This part roofs a towed sand sifter in front of its litter lid and along both sides of it. From the middle of the frame's front edge (sideways, back), the frame is 1,020 mm wide and 1,072 long, with M5 nuts at 0, ±200 and ±400, 12.5 back, and at ±497.5, 232, 582 and 1,012 back. Hinge screws, M5, lie at ±295 and ±345, 650.5 back, and M6 screws of two carrying handles at ±497.5, 724 and 864 back. The lid is 926 wide and starts 670 back. Cables cross up to 35 mm ahead of the frame and need shelter. Someone may lean on the front edge with 200 N. Sun, salt and sand; ten a year.

One sheet without seams keeps rain and sand out best, so the roof and the two side strips are cut as a single U from 2 mm 5052 aluminium. It is light to lift off, and painted.

The front runs 80 mm past the frame, and its edge is folded down by 33 mm. That shelters the cables and stiffens the edge. With 200 N at the edge and only 200 mm of sheet taking it, the stress is 200 x 80 / 133 = 120 MPa, which 5052-H32 carries without a bend. The front corners are cut at a slant, and have flanges of their own.

The side strips are 46 mm wide and leave 3 mm to the lid on each side. They run 2 mm past the frame at the back and at the sides.

Holes for M5 are 8 mm and for M6 9 mm, which gives 1.5 mm each way. A welded frame of this size is easily 1 mm out, and holes of 5.5 and 6.6 mm would leave only 0.25 and 0.3 mm each way, so some screws would miss their nuts. The eleven M5 screws outside the hinges need washers 15 mm across; the hinges' leaves and the handles' pads cover the other holes.

The model, in FreeCAD:

```python
"""Top sheet. y runs back from the trailer's hitch pin, so the frame's front edge lies at y = 378; the sheet's underside lies on z = 0."""

import math
import FreeCAD as App
import Part
from FreeCAD import Vector

TUBE = 25
SKIN_T = 2
TRAILER_X = 510
TRAILER_NOSE = 300
TRAILER_FRONT = 378
TRAILER_BACK = 1450
TUBE_X = TRAILER_X - TUBE / 2
UPRIGHT_Y = (TRAILER_FRONT + TUBE / 2, (TRAILER_FRONT + TRAILER_BACK) / 2, TRAILER_BACK - TUBE / 2)
TOP_SCREWS, CROSS_SCREWS = (610, 960, 1390), (-400, -200, 0, 200, 400)
HINGE_X = 320
HINGE_Y = 1046.5
HINGE_HOLES = (25, 18)
LID_X = 463
HANDLE = (140, 45, 12, 20)
CARRY_Y = 1172
Y = Vector(0, 1, 0)
Z = Vector(0, 0, 1)


def outline(corners):
    """A face through corners (x, y); a third number rounds that corner."""
    points, ends, edges = [Vector(c[0], c[1], 0) for c in corners], [], []
    for k, (corner, p) in enumerate(zip(corners, points)):
        if len(corner) < 3 or not corner[2]:
            ends.append((p, None, p))
            continue
        a, b = (points[k - 1] - p).normalize(), (points[(k + 1) % len(points)] - p).normalize()
        half = a.getAngle(b) / 2
        back = corner[2] / math.tan(half)
        middle = p + (a + b).normalize() * (corner[2] / math.sin(half) - corner[2])
        ends.append((p + a * back, middle, p + b * back))
    for (start, middle, end), after in zip(ends, ends[1:] + ends[:1]):
        if middle is not None:
            edges.append(Part.Arc(start, middle, end).toShape())
        if (after[0] - end).Length > 1e-6:
            edges.append(Part.LineSegment(end, after[0]).toShape())
    return Part.Face(Part.Wire(edges))


def mirrored(half):
    """The corners of a whole outline from those on one side of x = 0."""
    return half + [(-c[0], *c[1:]) for c in reversed(half) if c[0]]


def holes(shape, points, d, reach=12):
    """Holes square to the sheet, `reach` to each side of z = 0."""
    return shape.cut([Part.makeCylinder(d / 2, 2 * reach, Vector(x, y, -reach)) for x, y in points])


def polygon(points):
    """A flat face through points."""
    return Part.Face(Part.makePolygon(points + points[:1]))


def flange(shape, a, b, inward, outward, t, far):
    """Folds a square flange from the inside corner line a-b toward `inward`. far: its length."""
    along = (b - a).normalize()
    start, end = a - outward * t, b - outward * t
    strip = polygon([start - along * 30, end + along * 30, b + along * 30 + outward, a - along * 30 + outward])
    bend = polygon([start, end, end - inward * t, start - inward * t])
    bend = bend.revolve(start + inward * t, outward.cross(inward), 90)
    leaf = polygon([a + inward * t, b + inward * t, b + inward * far, a + inward * far]).extrude(outward * t)
    return shape.cut(strip.extrude(inward * -t)).fuse(bend).fuse(leaf).removeSplitter()


CARRY_SCREWS = [CARRY_Y + s * HANDLE[0] / 2 for s in (-1, 1)]
HINGE_SCREWS = [s * HINGE_X + u * HINGE_HOLES[0] for s in (-1, 1) for u in (-1, 1)]
NOSE_CORNER = (425, TRAILER_NOSE)
TOP_SHEET_SCREWS = [(x, UPRIGHT_Y[0]) for x in CROSS_SCREWS] + [(s * TUBE_X, y) for s in (-1, 1) for y in TOP_SCREWS]

edge, back = TRAILER_X + SKIN_T, TRAILER_BACK + SKIN_T
sheet = outline(mirrored([NOSE_CORNER, (edge, TRAILER_FRONT - 6), (edge, back, 2), (LID_X + 3, back, 2), (LID_X + 3, HINGE_Y - 1.5, 2)])).extrude(Z * SKIN_T)
sheet = flange(sheet, Vector(-NOSE_CORNER[0] + 6, TRAILER_NOSE, 0), Vector(NOSE_CORNER[0] - 6, TRAILER_NOSE, 0), Z * -1, Y * -1, SKIN_T, 33)
for s in (-1, 1):
    a, b = Vector(s * NOSE_CORNER[0], TRAILER_NOSE, 0), Vector(s * edge, TRAILER_FRONT - 6, 0)
    along = (b - a).normalize()
    sheet = flange(sheet, a + along * 2, b - along * 7, Z * -1, along.cross(Z) * s, SKIN_T, 33)
# 1.5 of play each way for the welded frame; washers 15 across go on TOP_SHEET_SCREWS
sheet = holes(sheet, TOP_SHEET_SCREWS + [(x, HINGE_Y - HINGE_HOLES[1]) for x in HINGE_SCREWS], 8)
sheet = holes(sheet, [(s * TUBE_X, y) for s in (-1, 1) for y in CARRY_SCREWS], 9)

result = sheet
Part.show(result)
```
